This part reaches under a wet 300 mm wafer and lifts it off a 60 mm round pedestal with 15 mm free height. Measured from the wrist axis, x forwards, the wafer's centre is at 302 mm; the root lies on a ledge 116 mm wide from x = 95 to 146, round a housing nose 80 mm wide that ends at x = 133, with M3 threads at (102, ±48.5), (121, ±48.5), (140.5, ±48.5) and (140.5, ±16), while plastic pads 4 to 5 mm high take M2 screws from below at (150.8, ±45.5), (153.5, ±52.5), (444.3, ±54.0) and (439.6, ±66.5), and grip bars 11.5 mm wide slide alongside at y = ±73.75 as far as x = 172. It carries 0.5 kg, may meet a station with 41 N sideways at its tip, is splashed by dilute acids, alkalis and peroxide, and is needed 60 times a year.

The fork must be thin, flat and light, so it is milled from 4 mm stress-relieved aluminium plate and coated with fluoropolymer. On a sharp edge the coating pulls thin, and acids and alkalis would reach the metal. So the outline's edges are rounded to 0.5 mm and its corners to 1.5 mm, and the mouths of the holes and the edges under the pads' screw heads to 0.3 mm. With the pads it is 9 mm high, which fits the 15 mm gap.

The slot is 74 mm wide round the wafer's centre, 7 mm clear of the pedestal on each side. It widens to 93 mm toward the open tip.

The root stays 116 mm wide as far as x = 176, past the grip bars, then the fork widens to 147 mm to carry the tip pads.

Stiffness decides the thickness. Half of the 0.5 kg rests on the tips, 294 mm from the ledge. Even if the whole length were two 27 mm prongs, they would sag only 1 mm. The 41 N sideways bends one prong with about 7 N/mm².

The pads' screw heads are sunk 2 mm into the underside, so nothing hangs below it.

The model, in CadQuery:

```python
"""Fork. The origin is on the wrist axis, 171 mm below the fork's underside; x points forwards and z up."""

import math
import cadquery as cq

CLEARANCE = {2: 2.4, 2.5: 2.9, 3: 3.4, 4: 4.5, 5: 5.5, 6: 6.6}
COUNTERBORE = {2: 4.5, 2.5: 5, 3: 6.2, 4: 7.6, 5: 9.5, 6: 11}
WAFER_D, WAFER_X = 300, 302  # SEMI M1
BOX_X0, BOX_X1, BOX_Y, NOSE_X, NOSE_Y = 47, 95, 62, 133, 40
ROOT_Y = 58
FORK_BOTTOM = 171
FORK_TOP = 175
FORK_EDGE = [(BOX_X1, ROOT_Y), (176, ROOT_Y), (236, 73.5), (442, 73.5), (448, 54), (449, 48), (447.5, 46.5)]
SLOT_X, SLOT_R = 299, 37
SLOT_EDGE = [(SLOT_X, SLOT_R), (341, SLOT_R), (385, 46.5), (460, 46.5)]
PIN_D = 4.4
PIN_ANGLE = 20.8
STOP_ANGLE = 25.8
PAD_SINK = 2
STOP_W = 5.6
REAR_PAD_HOLES = [(150.8, 45.5), (153.5, 52.5)]
CORNER_R, EDGE_R, MOUTH_R = 1.5, 0.5, 0.3  # the coating would pull thin on sharp edges


def polar(radius, angle, centre=(0, 0)):
    return centre[0] + radius * math.cos(math.radians(angle)), centre[1] + radius * math.sin(math.radians(angle))


def both_sides(*points):
    return [(x, side * y) for x, y in points for side in ((1, -1) if y else (1,))]


CLAMP_HOLES = both_sides((102, 48.5), (121, 48.5), (140.5, 48.5), (140.5, 16))
PIN_AT, STOP_AT = (polar((WAFER_D + width) / 2, angle, (WAFER_X, 0)) for width, angle in ((PIN_D, PIN_ANGLE), (STOP_W, STOP_ANGLE)))


def mirrored(half):
    return [(x, -y) for x, y in half] + half[::-1]


def box_room(gap):
    """The room that the box and its rounded nose need."""
    x1, nose_x, nose_y = BOX_X1 + gap, NOSE_X + gap, NOSE_Y + gap
    return (
        cq.Workplane("XY", origin=(0, 0, FORK_BOTTOM))
        .polyline(mirrored([(BOX_X0, BOX_Y), (x1, BOX_Y), (x1, nose_y), (nose_x, nose_y)]))
        .close()
        .extrude(FORK_TOP - FORK_BOTTOM)
        .edges("|Z and >X")
        .fillet(25 + gap)
        .edges("|Z")
        .filter(lambda e: abs(e.Center().x - x1) + abs(abs(e.Center().y) - nose_y) < 0.01)
        .fillet(12 - gap)
    )


PAD_HOLES = both_sides(PIN_AT, STOP_AT, *REAR_PAD_HOLES)

slot_points = mirrored(SLOT_EDGE)
slot = (
    cq.Workplane("XY", origin=(0, 0, FORK_BOTTOM))
    .polyline(slot_points)
    .threePointArc((SLOT_X - SLOT_R, 0), slot_points[0])
    .close()
    .extrude(FORK_TOP - FORK_BOTTOM)
)

fork = (
    cq.Workplane("XY", origin=(0, 0, FORK_BOTTOM))
    .polyline(mirrored(FORK_EDGE))
    .close()
    .extrude(FORK_TOP - FORK_BOTTOM)
    .cut(slot)
    .cut(box_room(0.1))
)

# the sharp corners: the outer ones, and those of the slot beyond its round end
fork = (
    fork.edges("|Z")
    .filter(lambda e: abs(e.Center().y) > ROOT_Y - 1 or e.Center().x > SLOT_X + 1)
    .fillet(CORNER_R)
)
fork = fork.faces("|Z").edges().fillet(EDGE_R)

fork = (
    fork.faces("<Z")
    .workplane(origin=(0, 0, FORK_BOTTOM))
    .pushPoints(CLAMP_HOLES)
    .hole(CLEARANCE[3])
    .pushPoints(PAD_HOLES)
    .cboreHole(CLEARANCE[2], COUNTERBORE[2], PAD_SINK)
)

# the holes' mouths on both faces, and the edges under the sunk heads
mouths = [edge for face in fork.faces("|Z").vals() for wire in face.innerWires() for edge in wire.Edges()]
fork = fork.newObject(mouths).fillet(MOUTH_R)

result = fork
```
